- What it does: damps sound on the inner face of a canopy's side panel, beside the alternator of a generator set.
- The panel is a pan of 2 mm painted steel, 425 wide and 920 high outside, with returns 48 deep on all four sides and inside bend radii of 2.
- Along the door side, M6 flange nuts 14 across stand on the panel's face, centred 22 from that edge.
- Along the foot and the opposite side, M8 bolt heads 17 across sit on the returns, centred 35 in from the panel's outer face. They must stay reachable.
- Warm, oily air; it must not spread fire. No load but its own weight and vibration.
- Needed: 600 a year.

Foam absorbs sound and weighs little, so I use a flame-retardant grade with an adhesive back. Bare foam would soak up oil from the air and then burn in spite of the retardant, so the sheet is bought with a thin oil-proof film on its face, and the cut edges are sealed with tape of the same film. It needs no fasteners through the painted panel. The piece is a plain rectangle, knife-cut from sheet, so no tool has to be made for it.

Thickness comes from the bolts. Their heads begin 35 - 8.5 = 26.5 from the outer face, and the panel takes 2 of that. Foam of 20 ends at 22 and leaves 4.5.

Width is 378. On the door side it stops 41 from the edge, because the hinge nuts reach to 29; that leaves 12 for a socket. On the other three sides it stops 6 from the panel's edge: 2 for the sheet, 2 for the bend and 2 spare, so the foam lies flat and doesn't ride up the radius. Height is therefore 908.

The model, in OpenSCAD:

```openscad
// Rear panel lining. x = 0 is the panel's edge on the door side, and z = 0 its foot;
// y = 0 is the middle of the foam, 12 in from the panel's outer face.

$fn = 96;

LENGTH = 2250;
HEIGHT = 1260;
END_X = LENGTH / 2;
SKID_H = 250;
ROOF_H = 90;
EAVE_Z = HEIGHT - ROOF_H;
WALL_H = EAVE_Z - SKID_H;
OPEN_X1 = 650;
CORNER_W = 50;
REAR_PANEL_W = END_X - CORNER_W - OPEN_X1;
LINING = 20;

width = REAR_PANEL_W;
top = WALL_H - 6;

translate([6 - width, -LINING / 2, 6])
    cube([width - 6 - 41, LINING, top - 6]);
```
